Four M8 bolts hold a plastic motor board to steel flanges on a boat's stern. Plastic creeps under a tight bolt, and the joint must stay tight for years without crushing it. Each bolt gets one of these parts, 8,000 a year.
- Plastic between the bolt's head and the flange: 32.6 mm. Its hole can be moulded to any shape.
- Bolt: 20 mm domed head with nothing to hold it by, and an 8 mm square neck 5 mm long beneath.
- Flange hole: 9 mm round.
- The nut is tightened by hand spanner; allow 8 kN.
- The board itself must be gripped lightly, so that it can't rattle.
- Salt water reaches everything.

The part has two jobs: carry the nut's force past the plastic, and stop the bolt turning. A square tube does both. Its 9 mm square bore catches the 8 mm neck within about 8°, and its 12 mm square outside can't turn in a square socket.

It is sawn from 316 tube with a 1.5 mm wall and passivated; the saw cut is the only shaping. The section is about 60 mm², so 8 kN gives 134 MPa. The 20 mm head still overlaps the plastic all round the tube.

Length is the size that matters. At 32 mm the tube is 0.6 mm shorter than the plastic. The head first nips the board by that 0.6 mm, then seats on steel, and further tightening no longer squeezes the plastic. A tube as long as the plastic or longer would leave the board loose.

CAD program (CadQuery, mm):

```python
"""Board sleeve."""

import cadquery as cq

BOARD_THICK = 34
COUNTERBORE_DEPTH = 5
HEAD_SEAT = BOARD_THICK - COUNTERBORE_DEPTH
PAD_THICK = 4
WELD_LOSS, BOARD_NIP = 0.4, 0.6
TUBE, TUBE_WALL, TUBE_CORNER, TUBE_LENGTH = 12, 1.5, 2, HEAD_SEAT + PAD_THICK - WELD_LOSS - BOARD_NIP

bore = (
    cq.Workplane("XY")
    .rect(TUBE - 2 * TUBE_WALL, TUBE - 2 * TUBE_WALL)
    .extrude(TUBE_LENGTH)
    .edges("|Z")
    .fillet(TUBE_CORNER - TUBE_WALL)
)

sleeve = (
    cq.Workplane("XY")
    .rect(TUBE, TUBE)
    .extrude(TUBE_LENGTH)
    .edges("|Z")
    .fillet(TUBE_CORNER)
    .cut(bore)
)

result = sleeve
```
